- Carries the axle of a hand-sized crank wheel in front of a tower's shelf. Two stand side by side, 21 mm apart between centres.
- Datum: u rearward from the guide rods, w up from the shelf's top face.
- Shelf: 3 mm thick, w -3 to 0. Slots run from its front edge at u -21 back to u -16; the cheek is pushed in from the front.
- Axle: a beech dowel of 4.9 to 5 mm at (-26, 2), turning back and forth through 99°.
- Behind, a frame begins at u 3.
- Normal load: a few newtons. If someone holds the driven rod, about 130 N, upward and to the rear, before the axle itself breaks.
- Dry indoor use, no lubricant.
- Annual need: 10,000.

Slow, dry turning on a wooden axle needs no separate bearing. The cheek is 3 mm plywood, routed, and the hole is the bearing. At 5.4 mm it lets the thickest dowel turn with 0.4 mm to spare. In the worst case 130 N on 5 x 3 mm presses with about 9 MPa, which plywood bears.

The axle lies ahead of the shelf, so the load tries to tip the cheek. A slot open to the rear, ending at u -16, puts a jaw above the shelf and another below. The jaws resist tipping, and glue holds the cheek in.

The rest is a rounded outline from w -23 to 17. It keeps at least 7 mm of wood round the hole. Its rear edge ends at about u -6, some 9 mm ahead of the frame.

CAD program (CadQuery, mm):

```python
"""Crank cheek."""

import cadquery as cq

PLY = 3  # calibrated sheet, sanded to 2.9 to 3.1
SLOT = 3.2
RUN_HOLE = 5.4  # a dowel turns or slides
LEAD_IN = 0.3  # on dowel ends and the mouths of their holes
MOUTH_R = 0.8  # leads slots and tabs in
RELIEF_D, RELIEF_IN = 2, 0.5  # drilled in the corners of slots and tabs
CHEEK_LAP = -16
CRANK = (-26, 2)


def slot_x(x0, x1, y):
    """The slot along x for a sheet that lies from y to y + PLY."""
    return (
        cq.Workplane("XY")
        .center((x0 + x1) / 2, y + PLY / 2)
        .rect(x1 - x0, SLOT)
        .extrude(PLY)
    )


def holes(d, *places):
    return cq.Workplane("XY").pushPoints(places).circle(d / 2).extrude(PLY)


relief_x = CHEEK_LAP + RELIEF_IN
relief_dy = SLOT / 2 - RELIEF_IN

cheek = (
    cq.Workplane("XY")
    .spline([(-6, 0), (-8, 8), (-14, 15), (-22, 17), (-31, 13), (-37, 4), (-35, -5), (-26, -12), (-17, -19), (-7, -23)])
    .lineTo(-6, -20)
    .spline([(-8, -12), (-7, -PLY)], includeCurrent=True)
    .close()
    .extrude(PLY)
    .cut(slot_x(CHEEK_LAP, 0, -PLY))
)

# the upright edges at the slot's mouth
cheek = cheek.edges(cq.selectors.BoxSelector((-9, -4, 1), (-5, 1, 2))).fillet(MOUTH_R)

cheek = (
    cheek
    .cut(holes(RELIEF_D, (relief_x, -PLY / 2 - relief_dy), (relief_x, -PLY / 2 + relief_dy)))
    .cut(holes(RUN_HOLE, CRANK))
    .faces(">Z")
    .edges(cq.selectors.RadiusNthSelector(-1))
    .chamfer(LEAD_IN)
)

result = cheek
```
